- Job: lead the cables of a small boat's cabin down through the foredeck and aft into the electronics box, while the bow compartment around them stays watertight.
- Datum: y runs aft from the mast axis, z up from the middle of the wall openings.
- Foredeck: underside at z = 15 mm, with a hole 28 mm wide and 16 mm long, centred at y = 3 mm.
- Two upright walls, at y = 23 to 25 mm and y = 34 to 36 mm. Each has an opening 32.4 mm wide and 22.4 mm high. The passage ends flush with the face at y = 36 mm.
- Foam fills the bow up to z = -14 mm.
- Cables go through with plugs fitted; the largest plug is 18 x 8 mm. A flat ribbon 16 mm wide also passes.
- Deck and walls are ASA sheet. Rain reaches the gap between the two walls.
- Two a year.

The plugs set the bore. It keeps the deck hole's 28 mm width all the way and is 18 mm high in the straight run. A square elbow would catch a plug, so the turn is a 45° slant. It is 12.7 mm across at its narrowest, which passes the 8 mm plug.

The walls are 2 mm, and 1.4 mm on the upper slant. Outside, the straight run is 32 x 22 mm, which leaves 0.2 mm a side in both openings for glue. The underside at z = -11 mm clears the foam by 3 mm.

ASA is the material of deck and walls, so one adhesive suits every joint. A closed bent tube like this is easiest to print in one piece. It is printed solid to resist leaks and stands on its aft mouth. Both mouths are open at full width, so the support inside can be pulled out.

The model, in FreeCAD:

```python
"""Cable duct. Leads finished plugs from the cabin's floor down and aft into the box, so that the bow stays sealed"""

import math
import FreeCAD as App
import Part
from FreeCAD import Vector

SHEET, THIN = 3, 2
FOREDECK_Z = 139
WELL_Y, WELL_W, WELL_L = 3, 28, 16  # the duct keeps this width: the largest plug is 18 x 8
DUCT_Z, DUCT_H = 121, 18
BOX_Y0 = 34


def duct_section(wall):
    """The way through the cable duct, grown by a wall, drawn in y and z about the middle of its straight part."""
    top, half, mitre = FOREDECK_Z - SHEET - DUCT_Z, DUCT_H / 2 + wall, wall * math.tan(math.radians(22.5))
    front, back, end = WELL_Y - WELL_L / 2 - wall, WELL_Y + WELL_L / 2 + wall, BOX_Y0 + THIN
    knee = top - 2 - mitre
    corners = [(front, top), (back, top), (back + top - half, half), (end, half), (end, -half), (front + knee + half, -half), (front, knee)]
    side = -WELL_W / 2 - wall
    points = [Vector(side, y, z) for y, z in corners]
    return Part.Face(Part.makePolygon(points + points[:1]))


duct = duct_section(THIN).extrude(Vector(WELL_W + 2 * THIN, 0, 0))
duct = duct.cut(duct_section(0).extrude(Vector(WELL_W, 0, 0)))

result = duct
Part.show(result)
```
